Behind each driven wheel of a transfer cart, the lower edge of a sheet skirt needs something to be screwed to. Lengths count rearward from the centre of the first of two posts; heights count from the screw line.

- The posts are 40 mm square, centred at 0 and 285 mm, and end 20 mm above the screw line. Their outer faces are flush with the frame's.
- A 3 mm end cap, which joins the part to the cart's corner, begins at 302 mm.
- A push-in plug closes the part's front end; its flange adds 3 mm there.
- Two M6 screws hold the 3 mm skirt, at 0 and 285 mm. The skirt must lie flat and come off often.
- The skirt reaches 31 mm below the screw line; stay behind it.
- The wheel set is lowered out in front; its room ends at -95 mm.
- Load: part of a 12 kg skirt, and knocks.
- 120 a year, for mopped floors.

This rail joins the feet of two posts and takes two screws. A square tube the same size as the posts, 40 x 40 x 3 in S235, has its sides flush with theirs. A plain fillet weld fits only across the tube, on the side of each post that faces the other. Along the tube's rounded edges the weld fills a groove, and on the outside it is ground flush so that the skirt lies flat.

It is sawn to 322 mm. It begins flush with the first post, at -20 mm, which with the plug's flange leaves 72 mm free for lowering the wheel set, and ends at the cap at 302 mm.

A 3 mm wall holds too little thread for a screw that is undone often, and its back can't be reached for a loose nut. Each screw therefore gets a 9 mm hole for an M6 rivet nut. The hole is countersunk to 10 mm, so the nut's head sits flush and the skirt lies flat on the tube. Only the outer wall is drilled.

CAD program (FreeCAD, mm):

```python
"""Short sill. z runs rearward from the middle of the cart, so the first post's centre is at z = 1335; +x faces the skirt, and the screw line is at y = 0."""

import FreeCAD as App
import Part
from FreeCAD import Vector

LENGTH = 3500
CORNER_R = 110
DECK_Z, DECK_T = 550, 8
UNDER_DECK = DECK_Z - DECK_T
END_Y = LENGTH / 2
CORNER_Y = END_Y - CORNER_R
BAND_H = 100
BAND_Z = UNDER_DECK - BAND_H
OPENING = 500
TUBE, TUBE_WALL = 40, 3
SILL_Z, TOP_SCREW_Z = 108, BAND_Z - TUBE / 2
DOOR_POST_Y = (OPENING + TUBE) / 2
CORNER_POST_Y = CORNER_Y - TUBE / 2
BAY_POST_Y = (800, 1335)  # the sill stops at each side of the drive wheel
SIDE_TAB_Y = (715, 1190)
RIVET_NUT = (9, 10, 12, 5)
SILL_CAP_T = 3
REAR_SCREWS = [(y, TOP_SCREW_Z) for y in (DOOR_POST_Y, *SIDE_TAB_Y, CORNER_POST_Y)] + [(y, SILL_Z) for y in (DOOR_POST_Y, *BAY_POST_Y, CORNER_POST_Y)]
X = Vector(1, 0, 0)


def rounded_bar(w, h, r, start, end):
    """Solid bar along z, centred on the z axis, with rounded corners."""
    bar = Part.makeBox(w, h, end - start, Vector(-w / 2, -h / 2, start))
    corners = [e for e in bar.Edges if e.BoundBox.ZLength > (end - start) / 2]
    return bar.makeFillet(r, corners)


def box_tube(w, h, wall, start, end, taps=()):
    """Cold-formed hollow section along z, with holes for rivet nuts in its +x wall."""
    part = rounded_bar(w, h, 2 * wall, start, end)
    part = part.cut(rounded_bar(w - 2 * wall, h - 2 * wall, wall, start, end))
    for z in taps:
        point = Vector(w / 2, 0, z)
        part = part.cut(Part.makeCylinder(RIVET_NUT[0] / 2, 2 * wall, point, -X))
        # 90 degree countersink: as deep as its radius
        part = part.cut(Part.makeCone(RIVET_NUT[1] / 2, 0, RIVET_NUT[1] / 2, point, -X))
    return part


SILL_Y = CORNER_Y - SILL_CAP_T
SHORT_SILL = (BAY_POST_Y[1] - TUBE / 2, SILL_Y)


def sill_taps(span, screws):
    return sorted(along for along, z in screws if z == SILL_Z and span[0] < along < span[1])


result = box_tube(TUBE, TUBE, TUBE_WALL, *SHORT_SILL, sill_taps(SHORT_SILL, REAR_SCREWS))
Part.show(result)
```
